This piece joins a palletizing arm's turning bearing to its pedestal. Measure from the turning axis and up from the pedestal's seats.

- Pedestal: four milled corner seats, from 145 mm outward each way; eight M20 threads at (±290, ±215) and (±215, ±290); two 12 mm dowels at (260, 260) and (-260, -260).
- Slewing ring: 540 mm outside, underside at 85 mm, sixteen M12 screws on a 505 circle.
- Drive disc: 436 mm outside, underside at 24 mm, twelve M10 screws on a 405 circle. The reducer's screws inside it are reached from below.
- Stop block: foot 30 x 156 mm (x by y), at radius 312 on the +x axis and height 24; two M12 at ±66 and two 10 mm dowels at ±42 along it. It must also fit a quarter turn to either side.

Loads: 8 kN m of tilt, 4.9 kN m of torque, 14 kN on the stop. Dusty hall; 200 a year.

Tilt and torque come in on circles round the axis and leave at four square corners, so I want a drum and a floor in one piece. Grey iron, sand-cast, gives that shape without welding distortion, and 200 a year pays for a pattern.

The floor is 660 mm square. Only four feet, 4 mm proud, touch the pedestal, so only they are milled underneath. The drum's wall is 45 mm thick at the top, enough for the M12 threads. Tilt loads the worst of these with 4 x 8,000 / (16 x 0.505) = 4.0 kN. A recess 3 mm deep centres the ring.

Inside, a 440 mm seat takes the drive disc. The 370 mm hole leaves a land about 35 mm wide under its screws and gives access from below. Each M10 there carries 4,900 / 0.2025 / 12 = 2.0 kN.

Three stop seats are milled, drilled and reamed alike, open to the edge so that the cutter runs out. Disc and stop seats lie at one height.

The part in FreeCAD (millimetres):

```python
"""Base."""

import math
import FreeCAD as App
import Part
from FreeCAD import Vector

Z = Vector(0, 0, 1)
BOTH = (-1, 1)
DRAFT = 1.2  # degrees, on all castings
LEAD_IN = 1  # chamfer at the mouth of each seat
H7 = 0.01  # a reamed hole over its dowel or bush


def circle_of(pcd, count, first=0.0):
    return [(pcd / 2 * math.cos(a), pcd / 2 * math.sin(a)) for a in (math.radians(first + 360 * k / count) for k in range(count))]


def four(x, y):
    return [(i * x, j * y) for i in BOTH for j in BOTH]


METRIC = {10: (1.5, 11), 12: (1.75, 13.5), 20: (2.5, 22)}  # pitch, clearance hole
CLAMP_HOLE_D = 6.6
SEAT_STOCK = 2
BASE_W, BASE_CORNER, BASE_FLOOR, BASE_PAD, BASE_PAD_W = 660, 60, 26, 4, 170
DRUM_D, DRUM_BORE, RING_SEAT, PILOT_DEPTH, BASE_HOLE_D = (590, 560), 466, 85, 3, 370
BASE_BOLT_SEAT_D, BASE_SEAT, BASE_CLAMP_HOLES = 44, BASE_FLOOR - SEAT_STOCK, four(312, 118)
# screws and dowels: diameter, length, points, height of the heads
BASE_BOLTS = (20, 50, four(290, 215) + four(215, 290), BASE_SEAT)
BASE_DOWELS = (12, 36, [(s * 260, s * 260) for s in BOTH], 18)
RING_D, RING_H = 540, 45
RING_PCD = 505
RING_HOLES = 16
OUTER_RING_SCREWS = (12, 50, circle_of(RING_PCD, RING_HOLES), RING_SEAT + RING_H - 13)
FLEX_DISC_T, FLEX_SEAT_D = 3, 440
FLEX_SCREWS = (10, 20, circle_of(405, 12), BASE_SEAT + FLEX_DISC_T)
WAIST_STOP_W, WAIST_STOP_FOOT, WAIST_STOP_R, WAIST_STOP_SEAT = 30, 20, 312, (296, 172, 7)  # its seat: inner edge, length, corners
WAIST_STOP_ANGLES = (0, 90, -90)
WAIST_STOP_SCREWS = (12, 40, [(WAIST_STOP_R, s * 66) for s in BOTH], BASE_SEAT + WAIST_STOP_FOOT)
WAIST_STOP_DOWELS = (10, 36, [(WAIST_STOP_R, s * 42) for s in BOTH], BASE_SEAT + 18)


def cylinders(points, d, bottom, height):
    return [Part.makeCylinder(d / 2, height, Vector(x, y, bottom)) for x, y in points]


def clearance_holes(group):
    """Through holes for these screws."""
    d, length, points, z = group
    return cylinders(points, METRIC[d][1], z - length, length)


def tapped_holes(group):
    """Threads for these screws, four pitches beyond their tips."""
    d, length, points, z = group
    depth = length + 4 * METRIC[d][0]
    return cylinders(points, d, z - depth, depth)


def dowel_holes(group, beyond=2):
    d, length, points, z = group
    return cylinders(points, d + H7, z - length - beyond, length + 2 * beyond)


def through_holes(points, d):
    return cylinders(points, d, -1000, 2000)


def seat(d, depth, z):
    """A bore down from z, with its lead-in."""
    return [
        Part.makeCylinder(d / 2, depth, Vector(0, 0, z - depth)),
        Part.makeCone(d / 2, d / 2 + LEAD_IN, LEAD_IN, Vector(0, 0, z - LEAD_IN)),
    ]


def turned(profile):
    """Revolves (diameter, z) about Z."""
    points = [Vector(d / 2, 0, z) for d, z in profile]
    return Part.Face(Part.makePolygon(points + points[:1])).revolve(Vector(0, 0, 0), Z, 360)


def rounded_rectangle(x, y, z, width, length, radius):
    """A wire centred on (x, y) at height z."""
    a, b = width / 2 - radius, length / 2 - radius
    arcs = [
        Part.makeCircle(radius, Vector(x + i * a, y + j * b, z), Z, start, start + 90)
        for i, j, start in ((1, 1, 0), (-1, 1, 90), (-1, -1, 180), (1, -1, 270))
    ]
    edges = []
    for arc, following in zip(arcs, arcs[1:] + arcs[:1]):
        edges += [arc, Part.makeLine(arc.valueAt(arc.LastParameter), following.valueAt(following.FirstParameter))]
    return Part.Wire(edges)


def drafted(x, y, width, radius, parting, end):
    """A rounded square from the parting to the end height, with draft."""
    inset = abs(end - parting) * math.tan(math.radians(DRAFT))
    wires = [
        rounded_rectangle(x, y, parting, width, width, radius),
        rounded_rectangle(x, y, end, width - 2 * inset, width - 2 * inset, radius - inset),
    ]
    if end < parting:
        wires.reverse()
    return Part.makeLoft(wires, True, True)


def base_casting():
    """The parting lies at the floor's underside."""
    top = RING_SEAT + PILOT_DEPTH
    plate = drafted(0, 0, BASE_W, BASE_CORNER, BASE_PAD, BASE_FLOOR)
    foot_at = (BASE_W - BASE_PAD_W) / 2 - 8
    feet = [drafted(x, y, BASE_PAD_W, BASE_CORNER, BASE_PAD, 0) for x, y in four(foot_at, foot_at)]
    floor = BASE_FLOOR
    drum = turned([(DRUM_BORE - 12, floor), (DRUM_D[0], floor), (DRUM_D[0] - 10, floor + 6), (DRUM_D[1], top), (DRUM_BORE + 4, top), (DRUM_BORE, floor + 6)])
    height = BASE_FLOOR - BASE_PAD
    hole = Part.makeCone(BASE_HOLE_D / 2, BASE_HOLE_D / 2 + height * math.tan(math.radians(DRAFT)), height, Vector(0, 0, BASE_PAD))
    return plate.multiFuse(feet + [drum]).removeSplitter().cut(hole)


def stop_seat():
    """Milled seat for a stop block of the waist, open to the base's edge."""
    inner, long, corner = WAIST_STOP_SEAT
    wire = rounded_rectangle(inner + WAIST_STOP_W, 0, BASE_SEAT, 2 * WAIST_STOP_W, long, corner)
    return Part.Face(wire).extrude(Vector(0, 0, SEAT_STOCK))


base = base_casting()
base = base.cut(seat(RING_D, PILOT_DEPTH, RING_SEAT + PILOT_DEPTH))
base = base.cut(Part.makeCylinder(FLEX_SEAT_D / 2, SEAT_STOCK, Vector(0, 0, BASE_SEAT)))
base = base.cut([stop_seat().rotated(Vector(0, 0, 0), Z, a) for a in WAIST_STOP_ANGLES])
holes = through_holes(BASE_CLAMP_HOLES, CLAMP_HOLE_D)  # clamp holes
base = base.cut(cylinders(BASE_BOLTS[2], BASE_BOLT_SEAT_D, BASE_SEAT, 10))
holes += clearance_holes(BASE_BOLTS)
holes += dowel_holes(BASE_DOWELS, 10)
for group in (OUTER_RING_SCREWS, FLEX_SCREWS):
    holes += tapped_holes(group)
for angle in WAIST_STOP_ANGLES:
    for hole in tapped_holes(WAIST_STOP_SCREWS) + dowel_holes(WAIST_STOP_DOWELS, 7):
        holes.append(hole.rotated(Vector(0, 0, 0), Z, angle))
base = base.cut(holes)

result = base.removeSplitter()
Part.show(result)
```
